A push rod along a helicopter's tail boom has to move a slider on the tail rotor shaft, at right angles to it. This lever turns the motion. It is the lower half of a fork; a 10 mm post ties it to the upper half.

With the pivot at (0, 0), x along the tail shaft away from the rotor and y rearward:

- slider's ball, 7.5 mm: (-7, 26), in the lever's mid-plane
- post, with an M4 thread: (-7, -14)
- push rod's ball, on the lower face and bored for an M3 screw: (34, 0)

The pivot is a shoulder screw, 4 mm across and 5 mm long under its head. The lever swings 16° each way. The servo can push the rod with 250 N along y at stall, and play shows up as tail wander. 150 a year, outdoors.

Bending at the pivot sizes this lever: 250 N on a 34 mm arm is 8.5 N m. The arms are 8.4 mm wide and 4.8 mm thick, and the pivot hole takes 4.03 mm out of them. The section left has a modulus of 50 mm³, so the stress is 170 MPa. 7075-T6 yields at about 500 and keeps a wide margin.

The 4.8 mm thickness leaves 0.2 mm under the head of the 5 mm shoulder screw, so the lever swings freely when the screw is tight.

To keep play small, the pivot is reamed to 4.03 mm, and the slider's ball sits directly in an eye of 7.53 mm. The eye is 11.6 mm across, which leaves 2 mm of wall. The rod's ball is held by a screw in an M3 thread through the arm, and the post has a plain 4.5 mm hole.

The inside corners are rounded to 4 mm for the cutter. It is milled flat in two set-ups.

The model, in build123d:

```python
"""Bell crank. The origin lies straight below the tail shaft's axis, and the pivot is at (-32, -26); the lower face is on z = 0."""

import math
from build123d import *

CLEAR = {3: 3.4, 4: 4.5}
BAR = 12
CASE_HALF = 20
LEVER_T = 4.8
PIVOT_D = 4
BALL_D = 7.5
TAIL_PLATE_T = 6
SLIDER_X = -35
SLIDER_T = 8
CRANK_PIVOT, CRANK_BALL_X = (-CASE_HALF - TAIL_PLATE_T - BAR / 2, -26), 2
CRANK_POST = (-39, -40)
CRANK_POST_D = 10


def holes(spots, d):
    """Round holes in the sketch being built."""
    with Locations(*spots):
        Circle(d / 2, mode=Mode.SUBTRACT)


def lever(centres, r):
    """Round-ended bars from each point to the next."""
    with BuildSketch(mode=Mode.PRIVATE) as sketch:
        for a, b in zip(centres, centres[1:]):
            with Locations(((a[0] + b[0]) / 2, (a[1] + b[1]) / 2)):
                SlotCenterToCenter(math.dist(a, b), 2 * r, rotation=math.degrees(math.atan2(b[1] - a[1], b[0] - a[0])))
    return sketch.sketch


def round_inside(sketch, r):
    """Rounds a sketch's inside corners, as a cutter leaves them."""
    face = sketch.face()
    covered = lambda v: sum(face.is_inside(Vector(v) + Vector(0.2, 0).rotate(Axis.Z, 15 * k + 7)) for k in range(24))
    if corners := [v for v in sketch.vertices() if covered(v) > 13]:
        fillet(corners, r)


PIVOT_BORE = PIVOT_D + 0.03
CRANK_EYE, CRANK_BALL, CRANK_EYE_BORE = (SLIDER_X - SLIDER_T / 2, 0), (CRANK_BALL_X, CRANK_PIVOT[1]), BALL_D + 0.03
arms = [CRANK_BALL]
eye_r = 5.8
bored = [(CRANK_EYE, CRANK_EYE_BORE), (CRANK_BALL, 3)]

with BuildPart() as crank:
    with BuildSketch() as plan:
        for end in (CRANK_EYE, CRANK_POST, *arms):
            add(lever([CRANK_PIVOT, end], 4.2))
        for spot, r in ((CRANK_EYE, eye_r), (CRANK_POST, CRANK_POST_D / 2)):
            with Locations(spot):
                Circle(r)
        round_inside(plan, 4)
        for spot, d in ((CRANK_PIVOT, PIVOT_BORE), (CRANK_POST, CLEAR[4]), *bored):
            holes([spot], d)
    extrude(amount=LEVER_T)

result = crank.part
```
